Each of the three coils of a 500 kVA transformer sits between two of these rings in hot mineral oil; they centre it on its core limb, keep its 10 kV winding off the earthed yoke, and take its weight and the tie rods' pressure. The limb's corners lie on a 189.7 mm circle. Measured from the yoke's face, a paper tube (202 mm outside, 196 mm bore) starts at 10 mm, the 400 V winding (202 to 252 mm) and a barrier tube (268 to 280 mm) at 30 mm, and the 10 kV winding (280 to 342 mm) at 40 mm. Oil must reach ducts at radii of 112, 130 and 153 mm; at the upper end two leads, each 40 mm wide, leave 24 mm either side of one radius; the next coil's axis is 360 mm away; and 1,200 rings are needed a year.

The ring must insulate, centre and let oil through at once. Laminated pressboard does this: it soaks up oil, insulates, and bears the clamping pressure. Every step and channel opens toward the coil, so a router cuts the whole ring from one side of the board.

At the yoke a lip 10 mm high, with a 190.4 mm bore, leaves 0.3 mm round the limb's corners and carries the paper tube. Walls of 202.4 and 280.4 mm centre the paper tube and the barrier tube. The seats lie at 30 and 40 mm, so the 10 kV winding stands 40 mm from the yoke.

Seven channels, 44 mm wide and 45° apart, lead oil in from the rim to all three ducts. They stop 18 mm above the yoke's face, and that floor holds the ring together. In the eighth place a gap 96 mm wide goes right through, because the two leads span 88 mm. The lower ring doesn't need the gap, but one pattern then serves both ends.

The part in build123d (millimetres):

```python
"""End ring."""

import math
from build123d import *

def row(count, pitch, middle=0):
    return [middle + (k - (count - 1) / 2) * pitch for k in range(count)]


CUT = Mode.SUBTRACT
WINDOW_H = 600
RING_BORE, RING_LIP = 190.4, 10  # the end rings' lips centre the coil on the limb's corners
CORE_TUBE = (202, 196, WINDOW_H - 2 * RING_LIP)
LV_COIL = (252, 202, 540)
MV_COIL = (342, 280, 520)
END_RING = (WINDOW_H - LV_COIL[2]) / 2
OIL_WAYS = row(7, 45, 180)
OIL_WAY_W = 44
OIL_WAY_Z = 18
RISER_W = 40


def point(axis, u, v, level):
    return Vector({"X": (level, u, v), "Y": (u, level, v), "Z": (u, v, level)}[axis])


def rect(u0, u1, v0, v1, radius=0):
    return [(u0, v0, radius), (u1, v0, radius), (u1, v1, radius), (u0, v1, radius)]


def outline(axis, corners, level):
    """A closed sketch; a third number rounds that corner."""
    spots, ends, edges = [point(axis, c[0], c[1], level) for c in corners], [], []
    for k, (corner, p) in enumerate(zip(corners, spots)):
        radius = corner[2] if len(corner) > 2 else 0
        back, on = (spots[k - 1] - p).normalized(), (spots[(k + 1) % len(spots)] - p).normalized()
        half = math.radians(back.get_angle(on)) / 2
        ends.append((p + back * (radius / math.tan(half)), p + on * (radius / math.tan(half))))
        if radius:
            edges.append(Edge.make_three_point_arc(ends[k][0], p + (back + on).normalized() * (radius / math.sin(half) - radius), ends[k][1]))
    edges += [Edge.make_line(a[1], b[0]) for a, b in zip(ends, ends[1:] + ends[:1]) if (a[1] - b[0]).length > 1e-6]
    return Face(Wire.combine(edges)[0])


def prisms(axis, outlines, start, end, mode=Mode.ADD):
    extrude([outline(axis, corners, min(start, end)) for corners in outlines], amount=abs(end - start), dir=point(axis, 0, 0, 1), mode=mode)


def prism(axis, corners, start, end, mode=Mode.ADD):
    prisms(axis, [corners], start, end, mode)


def block(x0, x1, y0, y1, z0, z1, mode=Mode.ADD):
    prism("Z", rect(x0, x1, y0, y1), z0, z1, mode)


def turned(profile, mode=Mode.ADD):
    """A revolve of (radius, z) about z."""
    revolve(outline("Y", profile, 0), Axis.Z, mode=mode)


bore, step, outside, high = CORE_TUBE[0] / 2 + 0.2, MV_COIL[1] / 2 + 0.2, MV_COIL[0] / 2, (WINDOW_H - MV_COIL[2]) / 2
with BuildPart() as oil_way:
    block(0, outside + 1, -OIL_WAY_W / 2, OIL_WAY_W / 2, OIL_WAY_Z, high)
with BuildPart() as piece:
    turned([(RING_BORE / 2, 0), (outside, 0), (outside, high), (step, high), (step, END_RING), (bore, END_RING), (bore, RING_LIP), (RING_BORE / 2, RING_LIP)])
    with Locations(*[Rot(0, 0, angle) for angle in OIL_WAYS]):
        add(oil_way.part, mode=CUT)  # to the ducts in and between the windings
    block(0, outside, -RISER_W - 8, RISER_W + 8, 0, high, CUT)  # way out for the foil's leads

result = piece.part
```
